Both feet of a toy dinosaur wear clip-on boots, each glued up from two halves, and this is the left half for either foot: 200,000 a year. From the floor below the hip, x rearward, y up and z from the foot's middle, the foot runs from x = -35 to 25 and is 8.6 mm in half width, the shin's front is at x = -6.5 at y = 27 with 8 mm of half width, and both have dimples 1.8 mm wide at (11, 45.5, 8.5) and (9, 7, 7.6). The right half has sockets, 2.1 mm deep, of 2.75 mm at (-17.7, 44.4) and 1.95 mm at (-9, 23); toe pieces with a 1.5 mm floor web butt against the front at x = -37.7 and, beyond z = 8.85, at -22.7, where an upstand on the web reaches up behind the wall to y = 4.5, from x = -20.45 to -19.15 and z = 11.2 to 16.8; a heel strut with 2.6 mm pegs at (16.5, 28) and (4, 11) and an ankle band with a 3 mm peg at (-0.5, 36.5) sit at z = 11.1.

A child can't lift a boot over a wide foot and thigh, so this one slides on from the toes. It is open behind and below, and its side wall runs straight back instead of closing round the heel. The free rear edges can spring apart while two 45 degree nubs ride over the leg and drop 0.6 mm into the dimples.

It is injection moulded in ABS, 1.8 mm thick. Nubs, pegs and holes all lie across the foot, in the direction in which the mould opens.

The front walls stop 1.6 mm above the floor, so the toes' web passes under them. A flat at z = 11.1 seats heel strut and ankle band, with holes 0.15 mm larger than their pegs for glue. Two pegs, 1.9 mm long, locate the right half at knee and shin; their different diameters match the sockets.

The part in CadQuery (millimetres):

```python
"""Boot left. X runs rearward from a point 187 mm ahead of the hip, Y up from the floor, Z from the foot's middle to the left."""

import math
import cadquery as cq

DRAFT, SLIGHT = 1.0, 0.6  # on walls; on ribs, posts and holes
PLATE = 1.8  # wall of the armour
SINK = 1.5  # bodies run this far past the parting plane and are trimmed there
TALL = 34  # reaches through any half shell
SEAM, SEAM_DEPTH = 0.8, 0.35  # engraved panel lines and wrinkles
NUB = 1.8  # armour clips on: its walls spring apart, and 45 degree nubs, this wide at the tip, drop into dimples of the skin
DEEP = 0.6
GLUE = 0.15
LEAD = 0.3  # lead-in chamfer
PEG = 2.6
SMALL_PEG = 1.8
JOINT_PEG_LENGTH = 1.9


def section(x, low, high, wide, below, above, sink, straight):
    """Half outline across X: low to high in Y and wide in Z. below, above: 2 is an ellipse, 4 is nearly square."""
    k0, k1 = (8 / 3 * (2 ** (-1 / n) - 0.5) for n in (below, above))
    mid, half, rise = (low + high) / 2, (high - low) / 2, wide + sink
    lean = min(math.tan(math.radians(2 * DRAFT)) * rise, 0.1 * half)
    down, up = min(straight, 0), max(straight, 0)
    lower = shifted([(low, -sink), (low + lean, k0 * rise - sink), (mid - k0 * half, wide)], down)
    upper = shifted([(mid + k1 * half, wide), (high - lean, k1 * rise - sink), (high, -sink)], up)
    flat = [(mid + down + k0 * half, wide), (mid + up - k1 * half, wide)] if straight else []
    poles = [cq.Vector(x, y, z) for y, z in lower + flat + upper]
    first, *inner, last = zip(poles[::2], poles[1::2])
    spans = len(inner) + 1
    arch = cq.Edge.makeSpline(
        [first[0], *((a + b) * 0.5 for a, b in inner), last[1]],
        tangents=[(first[1] - first[0]) * (3 * spans), *((b - a) * (1.5 * spans) for a, b in inner), (last[1] - last[0]) * (3 * spans)],
        parameters=[k / spans for k in range(spans + 1)],
        scale=False,
    )
    return cq.Wire.assembleEdges([arch, cq.Edge.makeLine(poles[-1], poles[0])])


def evened(rows, count):
    """Rows at even steps on curves that pass through the given ones without overshooting."""
    steps = [math.hypot(b[0] - a[0], max(abs(v - u) for u, v in zip(a[1:4], b[1:4]))) for a, b in zip(rows, rows[1:])]
    rates = [[(v - u) / h for u, v in zip(a, b)] for a, b, h in zip(rows, rows[1:], steps)]
    slopes = [rates[0], *([2 * p * q / (p + q) if p * q > 0 else 0 for p, q in zip(a, b)] for a, b in zip(rates, rates[1:])), rates[-1]]
    out = []
    for i in range(count):
        s, k = i * sum(steps) / (count - 1), 0
        while k < len(steps) - 1 and s > steps[k]:
            s, k = s - steps[k], k + 1
        t, h = s / steps[k], steps[k]
        out.append([(1 + 2 * t) * (1 - t) ** 2 * a + t * (1 - t) ** 2 * h * p + t * t * (3 - 2 * t) * b + t * t * (t - 1) * h * q for a, b, p,
                    q in zip(rows[k], rows[k + 1], slopes[k], slopes[k + 1])])
    return out


class Form:
    """A sculpted half body: rows of (place, low, high, half width, fullness below, fullness above).

    upright: the rows follow each other in Y, and low and high are in X.
    straight: the flank runs on at full width by so much past its middle, upward or, if negative, downward; armour slides on from the other side."""

    def __init__(self, rows, upright=False, count=18, straight=0):
        self.rows, self.upright, self.count, self.straight = rows, upright, count, straight

    def __call__(self, grow=0.0):
        """The solid, grown or shrunk all round."""
        rows = []
        for k, row in enumerate(self.rows):
            a, b = self.rows[max(k - 1, 0)], self.rows[min(k + 1, len(self.rows) - 1)]
            low, high, wide = (grow * math.hypot(1, (b[i] - a[i]) / (b[0] - a[0])) for i in (1, 2, 3))
            rows.append((row[0], row[1] - low, row[2] + high, row[3] + wide, row[4], row[-1]))
        rows[0] = (rows[0][0] + 0.1 * grow, *rows[0][1:])
        rows[-1] = (rows[-1][0] - 0.1 * grow, *rows[-1][1:])
        solid = cq.Solid.makeLoft([section(*row, SINK - 0.17 * grow, self.straight) for row in evened(rows, self.count)])
        return cq.Workplane(obj=solid.mirror(cq.Vector(1, -1, 0)) if self.upright else solid)


def outline(points, z=0.0, inset=0.0):
    """The corners (x, y) at height z, with the sides moved inward by inset."""
    spots = [cq.Vector(x, y, z) for x, y in points]
    turn = math.copysign(1, sum(a.x * b.y - b.x * a.y for a, b in zip(spots, spots[1:] + spots[:1])))
    corners = []
    for k, p in enumerate(spots):
        u, v = (p - spots[k - 1]).normalized(), (spots[(k + 1) % len(spots)] - p).normalized()
        corners.append(p + cq.Vector(-u.y - v.y, u.x + v.x, 0) * (turn * inset / (1 + u.dot(v))))
    return corners


def prism(points, z0=-3.0, z1=TALL, draft=DRAFT, inset=0.0):
    """The outline at z0, narrowing by draft toward z1."""
    a = outline(points, z0, inset)
    b = outline(points, z1, inset + abs(z1 - z0) * math.tan(math.radians(draft)))
    loops = [a, b, *([a[k - 1], a[k], b[k], b[k - 1]] for k in range(len(a)))]
    faces = [cq.Face.makeFromWires(cq.Wire.makePolygon(loop, close=True)) for loop in loops]
    return cq.Workplane(obj=cq.Solid.makeSolid(cq.Shell.makeShell(faces)))


def post(at, d, z0, z1, draft=DRAFT):
    """A round of diameter d at z0, narrowing by draft toward z1."""
    return turned(at, [(0, z0), (d / 2, z0), (d / 2 - abs(z1 - z0) * math.tan(math.radians(draft)), z1), (0, z1)])


def band(points, width):
    """The outline of a strip along a line of points."""
    spots, left, right = [cq.Vector(x, y, 0) for x, y in points], [], []
    for k, p in enumerate(spots):
        u = (p - spots[k - 1] if k else spots[1] - p).normalized()
        v = (spots[k + 1] - p).normalized() if k + 1 < len(spots) else u
        side = cq.Vector(-u.y - v.y, u.x + v.x, 0) * (width / 2 / (1 + u.dot(v)))
        left.append(((p + side).x, (p + side).y))
        right.append(((p - side).x, (p - side).y))
    return left + right[::-1]


def turned(at, profile):
    """A solid of revolution about Z through at, from corners (radius, z)."""
    plane = cq.Plane(origin=(*at, 0), xDir=(0.6, 0.8, 0), normal=(0.8, -0.6, 0))
    return cq.Workplane(plane).polyline(profile).close().revolve(360, (0, 0, 0), (0, 1, 0))


def pin(at, d, z0, z1):
    """A round from z0 to z1, where it is d across and has a lead-in."""
    return turned(at, [(0, z0), (d / 2, z0), (d / 2, z1 - math.copysign(LEAD, z1 - z0)), (d / 2 - LEAD, z1), (0, z1)])


def merged(bodies):
    """The union of several bodies."""
    whole, *rest = bodies
    for body in rest:
        whole = whole.union(body)
    return whole


def spigots(spots, d, length):
    return [pin(at, d, 0.8, -length) for at in spots]


def nubs(places):
    """The nubs inside a piece of armour. places: the level of the skin and the depth, by place."""
    root = NUB / 2 + 1.3
    return [turned(at, [(0, z - depth), (NUB / 2, z - depth), (root, z - depth + 1.3), (root + (TALL - z) * math.tan(math.radians(DRAFT)), TALL), (0, TALL)])
            for at, (z, depth) in places.items()]


def box(x0, x1, y0, y1):
    return [(x0, y0), (x1, y0), (x1, y1), (x0, y1)]


def shifted(points, dx, dy=0):
    return [(x + dx, y + dy) for x, y in points]


def relief(form, grow, outlines):
    """Raised plates that follow a form: what lies within the outlines, out to the grown form."""
    return form(grow).intersect(merged([prism(points, draft=0) for points in outlines]))


def engraving(form, grow, lines, panels, rings):
    """Seams along lines and rings (centre, diameter), and sunk panels, cut SEAM_DEPTH into the grown form."""
    stamps = [prism(points, draft=0) for points in [*(band(line, SEAM) for line in lines), *panels]]
    stamps += [turned(at, box(d / 2 - SEAM / 2, d / 2 + SEAM / 2, -3, TALL)) for at, d in rings]
    return merged(stamps).cut(form(grow - SEAM_DEPTH))


def shell(skin, room):
    """Skin less room, trimmed at the parting plane."""
    return skin.cut(room).intersect(cq.Workplane("XY").box(600, 600, 2 * TALL, centered=(True, True, False)))


PORT_PEG = 3
TOE_WEB, SOLE = 1.5, -0.05  # the soles are level with the floor at their parting
SHIN_NUB, FOOT_NUB = {(198, 45.5): (9.1, DEEP)}, {(196, 7): (8.2, DEEP)}  # they hold the boot
BOOT = Form([(-3, 180.3, 209.2, 10.9, 2.9, 3.6), (27, 177.7, 209.2, 10.9, 2.9, 3.6), (40, 176.2, 210, 10.9, 2.7, 3.6), (49, 170.3, 211, 11.9, 2.5, 3.6),
             (57, 157.3, 208, 13.5, 2.4, 3.5), (66, 149.8, 203.5, 14.2, 2.4, 3.3), (74, 148.3, 200, 14, 2.4, 3.2)], upright=True, count=16, straight=30)
INSTEP = Form([(146, -12, 12.8, 8, 2.5), (158, -16, 18, 8.7, 2.5), (171, -17, 20.2, 9.8, 2.5), (183, -19, 24.5, 11.1, 2.5), (200, -19, 21, 11.4, 2.5)], count=10)
SIDE_TOES = Form([(161, -10.8, 10.8, 21, 3), (174, -13, 13, 20, 2.8), (184, -14, 15.5, 14, 2.4), (194, -14, 16, 9, 2.2)], count=10)
MIDDLE_TOE_ROOT, SIDE_TOE_ROOT = 149.3, 164.3
TOE_HOOK = SIDE_TOE_ROOT + PLATE + 0.45  # a toe cap's upstand lies behind the boot's front wall, from here
SPUR = [(206, 62.8), (215, 59.8), (213.6, 54), (218, 48.3), (224, 46), (216.5, 31.5)]
HEEL_EDGE = [(182.8, 10.2), (182.8, 5.2), (174.8, 4.2)]
BOOT_OUTLINE = [(MIDDLE_TOE_ROOT, TOE_WEB + 0.1), (MIDDLE_TOE_ROOT, 50), (160, 56.5), (199, 70.5), (203, 68.5), *SPUR, (206, 19), (205.5, 4), (198, SOLE), (194, SOLE),
                *HEEL_EDGE, (HEEL_EDGE[-1][0], SOLE), (TOE_HOOK + 2, SOLE), (TOE_HOOK + 2, TOE_WEB + 0.1)]
HEEL_OUTLINE = [(211, 18), (211.3, 37.8), (203, 47), (196, 45), (199, 33), (197, 20), *shifted(HEEL_EDGE, 0.3, -0.2), (HEEL_EDGE[-1][0] + 0.3, 0.2), (198, 0.2),
                (207, 2), (208.5, 8), (207, 16.5)]
HEEL_SEAT, HEEL_PEGS = 11.1, [(203.5, 28), (191, 11)]  # the seat of heel strut and ankle band, and the strut's pegs
KNEE_PEGS, SHIN_PEGS = [(169.3, 44.4)], [(178, 23)]
SHIN_BLOCK, SHIN_WIDTH = [(175, 21), (176.6, 24.8), (177.3, 30), (180, 30), (180, 21)], 3.5
ANKLE = (186.5, 36.5)
KNEE_BLOCK, KNEE_WIDTH = [(165.8, 46.3), (171.5, 48), (179, 47), (179, 39), (174.5, 39.3), (171, 41.7), (166, 42)], 6.5
BOOT_PLATES = [[(168, 57), (198, 68.5), (203, 60), (199, 50), (178, 48.5)], box(180.5, 186, 21.5, 29), box(189.5, 196, 22.5, 31),
               band([(208, 56), (218, 43), (214.3, 33.5)], 2.6)]
BOOT_SEAMS = [[(174, 56), (193, 63.5)], [(178, 53), (192, 58.5)], [(183, 50.5), (191, 53.7)], [(172, 57.2), (197, 66.7)]]
SHIN_RECESS = box(191, 194.5, 24, 29)
INSTEP_PLATES = [[(x, 24), (x + 7.5, 26), (x + 8.5, y + 2), (x + 2, y)] for x, y in ((150, 9.5), (159.5, 13), (169, 15))]


def boot_skin():
    skin = (
        BOOT()
        .union(relief(BOOT, 0.6, BOOT_PLATES))
        .cut(engraving(BOOT, 0.6, BOOT_SEAMS, [SHIN_RECESS], rings=[((197, 56.5), 6)]))
        .union(INSTEP())
        .union(relief(INSTEP, 0.7, INSTEP_PLATES))
        .union(SIDE_TOES().intersect(prism(box(SIDE_TOE_ROOT, 200, -20, 30), draft=SLIGHT)))
        .union(prism(SHIN_BLOCK, -1, SHIN_WIDTH, 3))
        .union(prism(KNEE_BLOCK, -1, KNEE_WIDTH, 5))
        .union(prism(HEEL_OUTLINE, 8.5, HEEL_SEAT))
        .union(post(ANKLE, 6.5, 8.5, HEEL_SEAT))
        .cut(prism(HEEL_OUTLINE, HEEL_SEAT, TALL, -SLIGHT, -GLUE))
        .intersect(prism(BOOT_OUTLINE))
        .cut(post(ANKLE, PORT_PEG + GLUE, 5, TALL, 0))
    )
    for at in HEEL_PEGS:
        skin = skin.cut(post(at, PEG + GLUE, 5, TALL, 0))
    return skin


def boot_room():
    room = (
        BOOT(-PLATE)
        .union(INSTEP(-PLATE).intersect(prism(box(MIDDLE_TOE_ROOT + PLATE, 210, -30, 30), -4)))
        .union(SIDE_TOES(-PLATE).intersect(prism(box(SIDE_TOE_ROOT + PLATE, 200, -20, 30), -4)))
        .union(prism(box(172.3, 180, 43.5, 45.4), -2, KNEE_WIDTH - PLATE))
    )
    for nub in nubs({**SHIN_NUB, **FOOT_NUB}):
        room = room.cut(nub)
    return room


def boot_spigots():
    return spigots(KNEE_PEGS, PEG, JOINT_PEG_LENGTH) + spigots(SHIN_PEGS, SMALL_PEG, JOINT_PEG_LENGTH)


result = merged([shell(boot_skin(), boot_room()), *boot_spigots()])
```
